This plate holds a picture light on the wall; the lamp is lowered onto it after the house cable is connected. Datum: middle of the lamp's underside (z = 0), in the plane of its open back.

- Lamp tray: two 2 mm thick tabs at x = ±30 to ±44, backs in the datum plane, lower ends at z = 40.5. They catch when lowered 6 to 10 mm. Ceiling above them at z = 47.2, with a 3 mm inside radius between; the hook's tip has to clear it.
- Tray foot: underside at z = 0.8, tapped M3 at x = ±18, 9 mm forward, locked from below. A 16 mm wide nose at x = 0 pushes back on the plate.
- Cover: 180 x 50 mm, notched 17 mm wide and 14.75 mm deep at x = ±18.
- Two 4 mm wall screws, with levelling.
- Cable grommet for a 13 mm hole at (-73, 24), flanges 1.5 mm thick.
- M3 studs at (-49, 18), (-49, 26) and (-82, 41).
- 40 N down, 194 mm forward.
- Dry rooms; 20,000 a year.

The plate has to catch the lamp, carry its overhang and stay hidden. It is stamped from 1.5 mm galvanised steel, which needs no later finish indoors.

A 92 mm wide hook is slit from the plate and stepped 3.5 mm forward, leaving exactly the tabs' 2 mm behind it. It overlaps them by 2.7 mm, and its top flares forward to guide them in. Once the lamp is down, the tip clears the radius above the tabs by only 0.2 mm. Bending tolerances of plate and tray can use that up, and the lamp then sits on the tip instead of the lugs. The hook's straight part (HOOK_LAND) should therefore shrink from 3.8 to 3.3 mm, which leaves 0.6 mm of clearance and 2.2 mm of overlap. The overhang pulls on it with about 40 × 194 / 40 = 194 N. The tabs press only near its ends, so with a 45° spread about 52 mm of its root shares this, 9.8 mm below the contact: 194 × 9.8 / (52 × 1.5² / 6) = 97 MPa, below the 140 MPa or so at which soft galvanised steel starts to yield.

Two 14 mm wide lugs fold forward under the foot, with 1.5 mm of side play in the notches. Their 7 x 4 mm slots let the M3 screws follow that play.

The wall screws sit high, at z = 38, because pull falls with height: 40 × 196 / 38 / 2 = 103 N each, with the lever taken from the wall, 1.5 mm behind the datum. One slot is level and the other upright, so the plate can be levelled.

The cable hole stands on an embossed flat, 2 mm high, which keeps the grommet's rear flange 0.5 mm off the wall.

CAD program (OpenSCAD, mm):

```openscad
// Wall bracket.

$fn = 96;

BOX_L = 180;
COVER_T = 0.8;
M3 = 3;
SCREW_X = 18;
SCREW_Y = -9;
TRAY_W = 88;
TRAY_T = 2;
BRACKET_LEFT = 2 - BOX_L / 2;  // shuts the mains end of the box
BRACKET_RIGHT = 68;
BRACKET_H = 47;
BRACKET_T = 1.5;
BRACKET_R = 1.5;
SLIT = 2;
HOOK_W = TRAY_W + 4;
JOGGLE_Z = 34;
JOGGLE_ANGLE = 45;
JOGGLE = TRAY_T + BRACKET_T;
HOOK_LAND = 3.8;
FLARE_ANGLE = 25;
FLARE_L = 2;
LUG_W = 14;
LUG_D = 14;
LUG_SLOT = [7, 4];
HEEL_Z = COVER_T + BRACKET_R;
WALL_X = 58;
WALL_Z = 38;
WALL_SLOT = [10, 4.5];
INLET = [-73, 24];
INLET_D = 13;
EMBOSS_D = 19;
EMBOSS_H = 2;  // keeps the grommet off the wall
BLOCK_X = -49;
BLOCK_Z = 22;
POLE_PITCH = 8;
SIDES = [-1, 1];
BLOCK_STUDS = [for (s = SIDES) [BLOCK_X, BLOCK_Z + s * POLE_PITCH / 2]];
EARTH_STUD = [-82, 41];

BEND_STEPS = 12;
ARC_STEP = 3.75;
EPS = 0.01;

// Length of the slope between the two lower bends of the hook
function joggle_flat() =
    (JOGGLE - (2 * BRACKET_R + BRACKET_T) * (1 - cos(JOGGLE_ANGLE))) / sin(JOGGLE_ANGLE);

// Stations on the middle of the sheet are [y, z, lean]
function flat(p, l) = [p[0] - l * sin(p[2]), p[1] + l * cos(p[2]), p[2]];

function bend(p, lean) =
    let (r = sign(lean - p[2]) * (BRACKET_R + BRACKET_T / 2))
    [for (i = [0:BEND_STEPS])
        let (t = p[2] + (lean - p[2]) * i / BEND_STEPS)
        [p[0] + r * (cos(t) - cos(p[2])), p[1] + r * (sin(t) - sin(p[2])), t]];

// Closed outline of the hook, from its root in the plate to the flared tip
module hook_profile() {
    mid = BRACKET_T / 2;
    lower = bend([mid, JOGGLE_Z, 0], JOGGLE_ANGLE);
    upper = bend(flat(lower[BEND_STEPS], joggle_flat()), 0);
    flare = bend(flat(upper[BEND_STEPS], HOOK_LAND), FLARE_ANGLE);
    stations = concat(
        [[mid, JOGGLE_Z - SLIT - EPS, 0]],
        lower,
        upper,
        flare,
        [flat(flare[BEND_STEPS], FLARE_L)]
    );

    front = [for (p = stations) [p[0] + mid * cos(p[2]), p[1] + mid * sin(p[2])]];
    back = [for (i = [len(stations) - 1:-1:0])
        let (p = stations[i])
        [p[0] - mid * cos(p[2]), p[1] - mid * sin(p[2])]];
    polygon(concat(front, back));
}

module lug_profile() {
    polygon(concat(
        [[BRACKET_T, HEEL_Z + SLIT + EPS]],
        [for (a = [0:-ARC_STEP:-90])
            [-BRACKET_R, HEEL_Z] + (BRACKET_R + BRACKET_T) * [cos(a), sin(a)]],
        [[-LUG_D, COVER_T - BRACKET_T], [-LUG_D, COVER_T]],
        [for (a = [-90:ARC_STEP:0])
            [-BRACKET_R, HEEL_Z] + BRACKET_R * [cos(a), sin(a)]],
        [[0, HEEL_Z + SLIT + EPS]]
    ));
}

// Profile in y and z, drawn out to both sides along x
module across(width) {
    rotate([90, 0, 90])
        linear_extrude(width, center = true)
            children();
}

module slot(size) {
    hull()
        for (s = SIDES)
            translate([s * (size[0] - size[1]) / 2, 0])
                circle(d = size[1]);
}

module plate_outline() {
    difference() {
        translate([BRACKET_LEFT, 0])
            square([BRACKET_RIGHT - BRACKET_LEFT, BRACKET_H]);

        // Hook and lugs are slit free
        translate([-HOOK_W / 2 - SLIT, JOGGLE_Z - SLIT])
            square([HOOK_W + 2 * SLIT, BRACKET_H]);
        for (s = SIDES)
            translate([s * SCREW_X - LUG_W / 2 - SLIT, -EPS])
                square([LUG_W + 2 * SLIT, HEEL_Z + SLIT + EPS]);

        // One slot lies level, and the upright one levels the lamp
        for (side = SIDES)
            translate([side * WALL_X, WALL_Z])
                rotate(side < 0 ? 0 : 90)
                    slot(WALL_SLOT);

        for (p = concat([EARTH_STUD], BLOCK_STUDS))
            translate(p)
                circle(d = M3);
    }
}

// Cone of the emboss, with its wide end at y
module emboss(y) {
    translate([INLET[0], y + EPS, INLET[1]])
        rotate([90, 0, 0])
            cylinder(
                h = EMBOSS_H + EPS,
                r1 = EMBOSS_D / 2 + EMBOSS_H + EPS,
                r2 = EMBOSS_D / 2
            );
}

module bracket() {
    difference() {
        union() {
            translate([0, BRACKET_T, 0])
                rotate([90, 0, 0])
                    linear_extrude(BRACKET_T)
                        plate_outline();

            across(HOOK_W)
                hook_profile();

            for (side = SIDES)
                translate([side * SCREW_X, 0, 0])
                    across(LUG_W)
                        lug_profile();

            emboss(0);
        }

        for (s = SIDES)
            translate([s * SCREW_X, SCREW_Y, COVER_T - BRACKET_T - EPS])
                linear_extrude(BRACKET_T + 2 * EPS)
                    slot(LUG_SLOT);

        emboss(BRACKET_T);
        translate([INLET[0], 0, INLET[1]])
            rotate([90, 0, 0])
                cylinder(h = 4 * EMBOSS_H, d = INLET_D, center = true);
    }
}

bracket();
```
